Earth stuck to a lawn roller's drum, 300 mm across and 1,000 mm long, has to be cut off at 3 to 8 mm thickness by this part, on the front side where the drum's surface moves down. It is carried by two 12 mm steel studs level with the drum's axis, which come in from the frame's arms at 4.5° to the drum's axis and end 464 mm from the middle; at 479 mm from the middle their centres are 181.3 mm ahead of the drum's axis. The arms' inner faces are 513 mm from the middle, falling earth loads the part with 150 N downward, and 10,000 are needed a year for wet, gritty work.

A strip 990 mm long covers the drum between its rounded rims and stays clear of the arms. It is set at 30°, sloping down towards the drum, so that earth pushes the edge away. The edge lies 30 mm from the studs' centres, which puts it 5.5 mm from the drum.

A plain 36 × 2 mm strip is too weak. Spread over the length, 150 N gives about 18.6 N·m, and 24 mm³ of section would see over 600 MPa even with the slope counted. So the front edge is folded down into a 28 mm flange. The steel is S355 to resist wear and dents; as the fold runs along the grain, its inside radius is 5 mm.

Each front corner has a notch 32 mm long, cut on a slant to match the studs' 4.5°. It locates the stud for welding. One punch parts the strip and cuts the notches.

The model, in OpenSCAD:

```openscad
/*
Scraper bar. Folded angle, which is also the strut between the arms; the studs are welded into its notches.

Drawn with the strip level and its front towards +Y; the origin is the strip's middle, 12 mm behind the studs' centres.
*/

$fn = 96;

TOE_IN = 4.5;
TOE = tan(TOE_IN);
SCRAPER_TILT = 30;
BAR_L = 990;
BAR_W = 36;
BAR_T = 2;
NOTCH_L = 32;
BAR_FLANGE = 28;  // folded under along the grain, to stiffen the bar
BAR_BEND = 5;
STUD_D = 12;
NOTCH_SLOPE = TOE * cos(SCRAPER_TILT);
NOTCH_RISE = NOTCH_L / 2 * NOTCH_SLOPE;

bend_y = BAR_W / 2 - BAR_BEND - BAR_T;
bend_z = BAR_T / 2 - BAR_BEND - BAR_T;

eps = 0.01;

function arc(r, from, to, steps = $fn / 4) =
    [for (i = [0 : steps])
        let (a = from + (to - from) * i / steps)
        [bend_y + r * cos(a), bend_z + r * sin(a)]];

module bar() {
    rotate([90, 0, 90])
        linear_extrude(BAR_L, center = true)
            polygon(concat(
                [[-BAR_W / 2, BAR_T / 2]],
                arc(BAR_BEND + BAR_T, 90, 0),
                [[BAR_W / 2, BAR_T / 2 - BAR_FLANGE],
                 [BAR_W / 2 - BAR_T, BAR_T / 2 - BAR_FLANGE]],
                arc(BAR_BEND, 0, 90),
                [[-BAR_W / 2, -BAR_T / 2]]
            ));
}

// Open to the bar's end and front
module notch() {
    linear_extrude(2 * BAR_FLANGE, center = true)
        polygon([
            [BAR_L / 2 - NOTCH_L, BAR_W / 2 + eps],
            [BAR_L / 2 - NOTCH_L, BAR_W / 2 - STUD_D - NOTCH_RISE],
            [BAR_L / 2 + eps, BAR_W / 2 - STUD_D + NOTCH_RISE + eps * NOTCH_SLOPE],
            [BAR_L / 2 + eps, BAR_W / 2 + eps]
        ]);
}

difference() {
    bar();
    notch();
    mirror([1, 0, 0]) notch();
}
```
